Two a year of a sprung plate that clamps oily 0.5 mm aluminium strip in a stamping die and pulls it off the tools. With x from the first station, y from the centre line and z from the shoe, its back rests at z 60 and its face at z 95, and it yields 14 mm. Room is x −30 to 520, y ±412, clear of 62 mm cages at (12, ±443). Through it pass 8 mm tools at x 0, 80, 320, 480, y ±300; 24 mm pins at x 103, 431, y ±381; 70 x 32 vees at (160, ±283); pads 34 x 20 at (360, ±290) and 38 x 10 at (420, ±288), turned ±42°; steels 20 x 540 at x 331 and 48 x 534 at x 440, 520. Spools hold it at x 178, 500, y ±372; eight 40 mm springs push up to 3.8 kN each at (260, ±55), (260, ±170), (135, ±345), (340, ±345). Lifter heads meet it at x 40, 160, 440, 520, y ±318; sensors need windows 134 x 28 at (−25, −205) and 48 x 54 at (85, −203).

The plate fills the 35 mm between its given faces. Pre-hardened 42CrMo4 is milled, drilled and ground without a later quench, and the windows are wire cut.

Tools get 0.08 mm a side. Pressed bushes in 32 mm bores run on the pins with less play than that, so the pins locate the plate. The steel at x 520 stands on the seam, so its window is open at that edge.

Springs seat in pockets 5 mm deep. M12 screws go in from the face to the spools, in recesses 14 mm deep, so the plate comes off from the working side. It weighs up to 122 kg, hence M12 lifting threads at (165, ±393) and (359, ±393).

Recesses 27 mm wide and 5 mm deep take the lifter heads. Against oil, ten stepped holes take sprung pins that push the strip away, and twelve 5 mm vents beside the x 331 steel let air in.

The part in CadQuery (millimetres):

```python
"""Entry stripper."""

import cadquery as cq
from math import cos, radians, sin


def both(points):
    """Each place on both sides of the strip's centre line."""
    return [(x, side * y) for x, y in points for side in (1, -1)]


def pair(x, y, angle=0):
    """A punch's place and angle, and those of its twin across the strip."""
    return [(x, y, angle), (x, -y, 180 - angle)]


def rect(w, h, x=0, y=0):
    return [(x - w / 2, y - h / 2), (x + w / 2, y - h / 2), (x + w / 2, y + h / 2), (x - w / 2, y + h / 2)]


def placed(points, x, y, angle):
    c, s = round(cos(radians(angle)), 9), round(sin(radians(angle)), 9)
    return [(x + u * c - v * s, y + u * s + v * c) for u, v in points]


STRIPPER_T = 35
BACKING_T, PLATE_T = 16, 30
STROKE, RESERVE = 9.5, 4.5
TRAVEL = STROKE + RESERVE
PLATE_TOP = BACKING_T + PLATE_T
STRIPPER_Z = PLATE_TOP + TRAVEL
FACE = STRIPPER_Z + STRIPPER_T
CORNER_R = 3.5
EDGE = 1
STRIPPER_PLAY = 0.08
CLEAR = {12: 13.5}  # ISO 273
CBORE = {12: 22}
POST_Y = 443
PITCH = 80
RIB_L = 534
PREFORM_W = 48  # width of the steels at x 440 and 520
VEE_X = PITCH * 2  # between two parts
FLATTEN_X, PREFORM_X, SCORE_X = (PITCH * (k + 0.5) for k in (4, 5, 6))
BEAD_X = FLATTEN_X - 29  # the 20 x 540 steel
STRIPPER_W, RELIEF_Y = 820, 378
ENTRY_X = -25
SEAM = 3
STRIPPERS = {"Entry": (ENTRY_X, SCORE_X - SEAM / 2)}
RELIEF_W = 2 * (POST_Y - RELIEF_Y)
STRIPPER_RELIEFS = [rect(RELIEF_W, RELIEF_W, *p) for p in both([(ENTRY_X, POST_Y)])]
SENSOR_WINDOWS = [rect(134, 28, ENTRY_X, -205), rect(48, 54, 85, -203)]
GROOVES = {1: [rect(8, 540, 409)]}  # by depth
LIFTER_D, LIFTER_DEPTH, LIFTER_Y = 27, 5, 318  # room for the heads of the lower half's strip lifters
LIFTERS = both([(x, LIFTER_Y) for x in (40, 160, 440, 520)])
LIFT_HOLES = both([(165, 393), (359, 393)])  # M12
BUSH_D = 32
BUSH_HEAD = 36
HEAD_T = 5
GUIDES = both([(x, 381) for x in (103, 431)])
SPOOLS = both([(x, 372) for x in (178, 500)])
SPOOL_SCREW_Z = FACE - 14
SPRING_HOLE = 40
SPRING_FITTED = 83
SPRING_Z = -18
SPRINGS = both([(260, y) for y in (55, 170)])  # over the strip
SPRINGS += both([(x, 345) for x in (135, 340)])  # near the spools, so the preload doesn't bow the strippers
PILOT_D = 8
PILOT_Y = 300
PILOTS = both([(PITCH * k, PILOT_Y) for k in (1, 4, 6)])
PIERCERS = both([(0, PILOT_Y)])  # they pierce the pilot holes
SHED_X, SHED_Y = [x for x, y in PILOTS if y > 0], 14  # each pilot has an oil breaker inside it
PUNCHES = {  # outline and places
    "Vee punch": ([(0, -16), (35, 8), (29.5, 16), (0, -4), (-29.5, 16), (-35, 8)], pair(VEE_X, 283)),
    "Bead steel": (rect(20, 540), [(BEAD_X, 0, 0)]),
    "Tab flattener": (rect(34, 20), pair(FLATTEN_X, 290)),
    "Long burr setter": (rect(38, 10), pair(PREFORM_X - 20, 288, 42)),
    "Preform steel": (rect(PREFORM_W, RIB_L), [(PREFORM_X, 0, 0)]),
    "Scoring steel": (rect(PREFORM_W, RIB_L), [(SCORE_X, 0, 0)]),
}
WINDOWS = [placed(outline, *at) for outline, places in PUNCHES.values() for at in places]
BEAD_BREAKERS, BEAD_VENTS = ([(BEAD_X + s * 29, s * y) for s in (-1, 1) for y in row] for row in ((-47, 95), (-230, -185, -95, 47, 185, 230)))
VENT_D, VENTS = 5, BEAD_VENTS
BREAKERS = both([(x, PILOT_Y - SHED_Y) for x in SHED_X]) + BEAD_BREAKERS
BREAKER_BORE = 7
BREAKER_SEAT = 89
PLUG_D = 8
PLUG_COLLAR = 12
PLUG_COLLAR_T = 3
PLUG_SPOT = PLUG_COLLAR + 0.5
PLUG_THREAD = 14


def rounded(points, z=0, play=0):
    """The outline as a wire at height z, with round corners."""
    wire = cq.Wire.makePolygon([cq.Vector(x, y, z) for x, y in points], close=True)
    wire = wire.fillet2D(CORNER_R, wire.Vertices())
    return wire.offset2D(play)[0] if play else wire


def pockets(outlines, z, depth, play=0):
    solids = [cq.Solid.extrudeLinear(rounded(points, z, play), [], cq.Vector(0, 0, -depth)) for points in outlines]
    return cq.Workplane(obj=cq.Compound.makeCompound(solids))


def slab(span, width, z, thickness):
    return cq.Workplane("XY", origin=(sum(span) / 2, 0, z)).box(span[1] - span[0], width, thickness, centered=(True, True, False))


unit = "Entry"

p = (
    slab(STRIPPERS[unit], STRIPPER_W, STRIPPER_Z, STRIPPER_T)
    .faces(">Z").edges().chamfer(EDGE)
    .cut(pockets(STRIPPER_RELIEFS + SENSOR_WINDOWS, FACE, STRIPPER_T))
    .cut(pockets(WINDOWS, FACE, STRIPPER_T, STRIPPER_PLAY))
)
for depth, outlines in GROOVES.items():
    p = p.cut(pockets(outlines, FACE, depth))

# from the working face
p = (
    p.copyWorkplane(cq.Workplane("XY", origin=(0, 0, FACE)))
    .pushPoints(LIFTERS).circle(LIFTER_D / 2).cutBlind(-LIFTER_DEPTH)
)
for points, d in ((GUIDES, BUSH_D), (PILOTS + PIERCERS, PILOT_D + 2 * STRIPPER_PLAY), (VENTS + BREAKERS, VENT_D), (LIFT_HOLES, 12)):
    p = p.pushPoints(points).circle(d / 2).cutBlind(-STRIPPER_T)
p = p.pushPoints(SPOOLS).cboreHole(CLEAR[12], CBORE[12], FACE - SPOOL_SCREW_Z)

# from the ram's side
p = (
    p.copyWorkplane(cq.Workplane("XY", origin=(0, 0, STRIPPER_Z)))
    .pushPoints(GUIDES).circle((BUSH_HEAD + 1) / 2).cutBlind(HEAD_T)
    .pushPoints(SPRINGS).circle(SPRING_HOLE / 2).cutBlind(SPRING_Z + SPRING_FITTED - STRIPPER_Z)
)
for d, depth in ((BREAKER_BORE, BREAKER_SEAT - STRIPPER_Z), (PLUG_D, PLUG_THREAD), (PLUG_SPOT, PLUG_COLLAR_T)):
    p = p.pushPoints(BREAKERS).circle(d / 2).cutBlind(depth)

result = p
```
